Please design the plate that closes the back of a box-shaped boom near its foot. The boom belongs to a demolition robot.

The side plates are 25 mm thick and stand 220 mm apart inside. At the lower end is the pivot hub, 84 mm in diameter, which is the datum. At the upper end a cross tube of 80 mm diameter lies 355 mm up the boom and 39 mm toward the front. The plate has to join both, on their back side. The box's front plate is already fixed. Between the middles of both plates' thickness there will be about 95 mm at the hub and 73 mm at the tube.

When the turret starts or stops, it twists the box with up to 4.5 kN m. The inside can't be reached once the box is closed. Yearly need: 60.

Twist in a closed box becomes an even shear flow round its walls, so a flat plate without ribs is enough. The box is shallowest at the tube. With about 245 × 73 mm enclosed there, the flow is 4,500,000 / (2 × 17,900) = 126 N/mm. In 10 mm of S355 that is 13 MPa.

The plate is a plain laser-cut rectangle, 220 mm wide to fit between the sides and 311 mm long from hub to tube.

Its ends are cut square and need no bevel. Each touches its round neighbour only along the inner edge. The curve of the hub or tube then opens a V toward the outside, about 68 degrees at the hub and 41 degrees at the tube. Both joints can be welded from outside, the only side that can be reached.

The part in CadQuery (millimetres):

```python
"""Boom 1 back.

The origin is the middle of the inner edge that touches the hub, 21 up the boom from the hub's axis and 36 toward the back.
X runs along the plate to the tube, Z out of the box.
"""

import math
import cadquery as cq


def polar(radius, angle, centre=(0, 0)):
    return (centre[0] + radius * math.cos(math.radians(angle)), centre[1] + radius * math.sin(math.radians(angle)))


LARGE_HUB = 84
BOOM1_IN = 110
BOOM1_WEB_T = 10
BOOM1_TUBE_AT, BOOM1_TUBE = (355, -39), (80, 12)  # a thick tube closes the box against the slew's torque, and the welds run round it without an end
BOOM1_BACK = [polar(LARGE_HUB / 2, 60), polar(BOOM1_TUBE[0] / 2, 131, BOOM1_TUBE_AT)]

result = cq.Workplane("XY").box(math.dist(*BOOM1_BACK), 2 * BOOM1_IN, BOOM1_WEB_T, centered=(False, True, False))
```
